When a force sensor is knocked, six small stops must carry what its spring can't. Each sits radially in a 3.5 mm hole through the sensor's 6.5 mm thick rim and reaches across a 0.5 mm gap into a hole of the same size, 3.2 mm deep, in the moving flange; a housing closes over the rim's outside. Up to the rated load the flange moves by about 0.1 mm and must stay free, while at 24 N m one stop can take about 100 N across its end. The yearly need is 600.

The stop must stay clear at 0.1 mm of movement and touch soon after. I give the free nose a diameter of 3.2 mm in the 3.5 mm hole, so the gap is 0.15 mm all round.

The nose is 3.2 mm long. It reaches 2.7 mm into the flange and ends 0.5 mm short of the hole's floor. The contact lies about 1.9 mm from the rim, so 100 N gives 190 N mm / 3.2 mm³ = 59 MPa. The steel is 42CrMo4 bar that is bought tempered, which avoids a heat treatment after turning and the distortion that comes with it.

The shank is 0.03 mm larger than its hole and is pressed in. At 6.3 mm it ends just below the rim's outside, clear of the housing. Nose and shank are turned in one chucking, because any offset between them would eat into the gap.

The model, in FreeCAD:

```python
"""Overload pin. Pressed through the rim; its nose stands free in the tool flange, which plain dowels in the same holes clock while it is bolted on.

The rated 12 N m close 0.1 of the gap. From 19 to 22 N m, with 330 MPa in the spokes, the pins carry what comes on top, in every direction."""

import FreeCAD as App
import Part
from FreeCAD import Vector

LEAD_IN = 0.3
OVERLOAD_D = 3.5
OVERLOAD_GAP = 0.15
OVERLOAD_SHANK = 6.3
OVERLOAD_NOSE = 3.2
PIN_GRIP = 0.03


def turned(profile):
    """The half section of a turned piece from (diameter, z)."""
    points = [Vector(d / 2, 0, z) for d, z in profile]
    return Part.Face(Part.makePolygon(points + points[:1]))


OVERLOAD_PROFILE = [(0, -OVERLOAD_NOSE),
                    (OVERLOAD_D - 2 * OVERLOAD_GAP - 2 * LEAD_IN, -OVERLOAD_NOSE),
                    (OVERLOAD_D - 2 * OVERLOAD_GAP, -OVERLOAD_NOSE + LEAD_IN),
                    (OVERLOAD_D - 2 * OVERLOAD_GAP, 0),
                    (OVERLOAD_D + PIN_GRIP, 0.5), (OVERLOAD_D + PIN_GRIP, OVERLOAD_SHANK), (0, OVERLOAD_SHANK)]

result = turned(OVERLOAD_PROFILE).revolve(Vector(0, 0, 0), Vector(0, 0, 1), 360)
Part.show(result)
```
